Please design the visible top of a guitar pickup. It screens two coils against hum, so it has to be grounded, and it must not divert the magnetic field that passes through it to the strings.

Datum: centre of the bobbins' top face, which carries 0.2 mm of tape for your part to sit on.

- Around it: a ring opening of 71 x 39.5 mm with 3 mm corners, through which it slides.
- Inside: bobbins 68 x 35.8 mm overall, and a baseplate 68 x 36 mm whose underside is 14 mm down. Two soldering lips on that plate, 44 mm long, have their outer faces 37.2 mm apart. They are reached from below.
- The baseplate's feet spread outward from 16.4 mm down.
- Six screw heads, 5 mm across, rise through the top at Y −9, X ±5.2, ±15.6 and ±26.

A hand may lean on it with 100 N. Players sweat on it. The look is satin black, and we need 30,000 a year.

Screening, solder and an undisturbed field point to nickel silver: it is non-magnetic, and it conducts less well than brass, so eddy currents damp the treble less. At this volume a drawn 0.5 mm shell is right.

- **Outside:** 70 x 38.5 mm leaves 0.5 mm all round in the ring.
- **Inside:** 69 x 37.5 mm leaves 0.15 mm beside each lip, a gap that solder fills.
- **Depth:** 15.5 mm brings the rim 0.8 mm below the baseplate's underside, where an iron can reach the joint, and keeps it above the feet.
- **Radii:** 3.2 mm at the corners and 1.5 mm round the top, more than six thicknesses and exactly three, so the sheet draws without tearing.
- **Holes:** six of 5.4 mm, 0.2 mm clear of the heads all round. They are pierced after drawing, which would pull them out of shape.

The tape backs the top under a leaning hand. Black paint covers the outside; the solder lands are masked.

The part in CadQuery (millimetres):

```python
"""Cover, top up. The origin is the centre of its open rim, 14.8 mm below the brief's datum."""

import cadquery as cq

POLES, POLE_PITCH, ROW_Y = 6, 10.4, 9
POLE_SPAN = (POLES - 1) * POLE_PITCH
POLE_XS = [i * POLE_PITCH - POLE_SPAN / 2 for i in range(POLES)]
COVER_L, COVER_W, COVER_H = 70, 38.5, 15.5
COVER_CORNER, COVER_EDGE, COVER_HOLE = 3.2, 1.5, 5.4
COVER_T = 0.5


def cover_form(inset):
    """The cover as a solid block: its outside, or its inside when set in by the wall."""
    return (
        cq.Workplane("XY")
        .box(
            COVER_L - 2 * inset,
            COVER_W - 2 * inset,
            COVER_H - inset,
            centered=(True, True, False),
        )
        .edges("|Z")
        .fillet(COVER_CORNER - inset)
        .faces(">Z")
        .edges()
        .fillet(COVER_EDGE - inset)
    )


cover = (
    cover_form(0)
    .cut(cover_form(COVER_T))
    .copyWorkplane(cq.Workplane("XY", origin=(0, 0, COVER_H)))
    .pushPoints([(x, -ROW_Y) for x in POLE_XS])
    .hole(COVER_HOLE)
)

result = cover
```
